Two of these carry the long sides of a solar module 2084 mm long and 30 mm deep. Sizes are from the outer face and the rear plane.

- Glass laminate: 5 mm thick, edge 3 mm in, rear face 20.4 mm ahead of the rear plane. It is bedded in silicone, at least 0.5 mm thick. Cells start 17 mm in.
- Rack bolts: M8, 1300 mm apart. Tracker bolts: M6, 790 and 400 mm apart. All are 22.5 mm in, centred on the length, and tightened with a ring spanner.
- Ends: 45° mitres. A corner key enters each, 9.08 mm wide over its teeth, 14.6 mm high, centred 10.4 mm ahead of the rear plane. Its first tooth's steep back is 24.5 mm from the end.
- Load: 1.36 N/mm forward on bolts 790 mm apart. On racks, 3.06 N/mm of snow rearward; the glass also settles on cross beams at the M8 bolts.
- Earthing by 4 mm screw; rain must drain.
- No punch press takes this length.
- 2,000,000 a year, outdoors.

One constant section does the work, so it is extruded, then mitred, routed and anodised. A 6.2 mm groove takes the laminate with 0.6 mm of silicone on each face and laps it by 9 mm. Behind it, a 9 x 14.8 mm chamber takes the key, with its corners relieved for the key's sawn edges.

The overhang beyond the bolts is 647 mm, so the moment is 1.36 x 647² / 2 = 285,000 Nmm. A 4 mm front lip and a 3 mm flange give about 1380 mm³ at the slot, hence 206 MPa. 6061-T6 yields at 240 MPa. Snow on the rail alone would give 286 MPa, so the beams' share must be tested.

The flange is 32 mm wide to hold the bolts. The bolt line is 10.5 mm from the chamber wall, room for the spanner. Slots are 9 x 14 and 7 x 10 mm, and earth holes 4.2 mm. An 8 mm drain near each end straddles the inner wall and empties both chamber and gutter. That wall is staked in behind the key's first tooth.

The model, in CadQuery:

```python
"""Long rail, centred on x = 0.

y runs inward from the outer face, z rearward from the middle of the glass laminate; the rear plane is z = 22.9.
"""

import cadquery as cq

LENGTH = 2084
DEPTH = 30
GLASS_T, FILM_T = 2, 0.5
GLASS_FACE = FILM_T + GLASS_T
LIP_W = 12
WALL, LIP_T, SHELF_T, RAIL_R, SEAL_T = 1.5, 4, 2, 0.4, 0.6
FLANGE_W = 32
FLANGE_T = 3
GROOVE_Z = GLASS_FACE + SEAL_T
FRONT_Z = -GROOVE_Z - LIP_T
REAR_Z = FRONT_Z + DEPTH
CHAMBER_W, CHAMBER_H = LIP_W - 2 * WALL, REAR_Z - FLANGE_T - GROOVE_Z - SHELF_T
CHAMBER_Z = REAR_Z - FLANGE_T - CHAMBER_H / 2
SLOTS = {(14, 9): [1300], (10, 7): [790, 400]}  # length, width: spans. M8 rack bolts, M6 tracker bolts
SLOT_Y, EARTH_D, EARTH_SPAN, DRAIN_D, DRAIN_END, DRAIN_DEPTH = 22.5, 4.2, 200, 8, 50, 3.5
KEY_LEG = 29
KEY_TIGHT = 0.08
KEY_LEAD = 2
TEETH = 4
TOOTH_PITCH = 4
TOOTH_H = 0.8
STAKE_H = 8
TOOTH_X = [KEY_LEG - KEY_LEAD - (n + 1) * TOOTH_PITCH for n in range(TEETH)]


def rail_bar(length, flange):
    """Glass groove, key chamber and flange, measured inward from the outer face."""
    start = cq.Workplane("YZ", origin=(-length / 2, 0, 0))
    bar = (
        start
        .polyline([(0, FRONT_Z), (LIP_W, FRONT_Z), (LIP_W, -GROOVE_Z), (WALL, -GROOVE_Z), (WALL, GROOVE_Z),
                   (LIP_W, GROOVE_Z), (LIP_W, REAR_Z - FLANGE_T), (flange, REAR_Z - FLANGE_T), (flange, REAR_Z),
                   (0, REAR_Z)])
        .close()
        .extrude(length)
        .edges("|X").fillet(RAIL_R)
    )
    left, right = WALL, WALL + CHAMBER_W
    low, high = CHAMBER_Z - CHAMBER_H / 2, CHAMBER_Z + CHAMBER_H / 2
    chamber = (  # reliefs for the key's sawn edges
        start
        .moveTo(left, low)
        .threePointArc((left + RAIL_R, low - RAIL_R), (left + 2 * RAIL_R, low))
        .lineTo(right - 2 * RAIL_R, low)
        .threePointArc((right - RAIL_R, low - RAIL_R), (right, low))
        .lineTo(right, high)
        .threePointArc((right - RAIL_R, high + RAIL_R), (right - 2 * RAIL_R, high))
        .lineTo(left + 2 * RAIL_R, high)
        .threePointArc((left + RAIL_R, high + RAIL_R), (left, high))
        .close()
        .extrude(length)
    )
    return bar.cut(chamber)


def drain_holes(length):
    """Astride the inner wall, so that each drains both the chamber and the gutter behind the glass."""
    return [(side * (length / 2 - DRAIN_END), LIP_W - WALL / 2) for side in (-1, 1)]


def stakes(length, y):
    x = length / 2 - WALL - TOOTH_X[0]
    stake = (
        cq.Workplane("XY", origin=(0, 0, CHAMBER_Z))
        .polyline([(x, y), (x, y + KEY_TIGHT - TOOTH_H), (x + TOOTH_PITCH / 2, y)])
        .close()
        .extrude(STAKE_H / 2, both=True)
    )
    return stake.mirror("YZ", union=True)


def rail(length, flange):
    mitres = (
        cq.Workplane("XY")
        .polyline([(-length / 2 - DEPTH, -DEPTH), (length / 2 + DEPTH, -DEPTH), (0, length / 2)])
        .close()
        .extrude(DEPTH, both=True)
    )
    drains = (
        cq.Workplane("XY", origin=(0, 0, REAR_Z))
        .pushPoints(drain_holes(length))
        .circle(DRAIN_D / 2)
        .extrude(-DRAIN_DEPTH)
    )
    bar = rail_bar(length, flange).intersect(mitres).cut(drains)
    # drawn as framed: once the keys are in, the inner wall is punched in behind each key's first tooth,
    # clear of the 18 mm wide flange of the short rail that meets this one at the mitre
    return bar.cut(stakes(length, LIP_W)).union(stakes(length, LIP_W - WALL))


bar = rail(LENGTH, FLANGE_W)
flange_face = cq.Workplane("XY", origin=(0, SLOT_Y, REAR_Z))

for size, spans in SLOTS.items():
    bar = bar.cut(
        flange_face
        .pushPoints([(side * span / 2, 0) for span in spans for side in (-1, 1)])
        .slot2D(*size)
        .extrude(-FLANGE_T)
    )

bar = bar.cut(
    flange_face
    .pushPoints([(-EARTH_SPAN / 2, 0), (EARTH_SPAN / 2, 0)])
    .circle(EARTH_D / 2)
    .extrude(-FLANGE_T)
)

result = bar
```
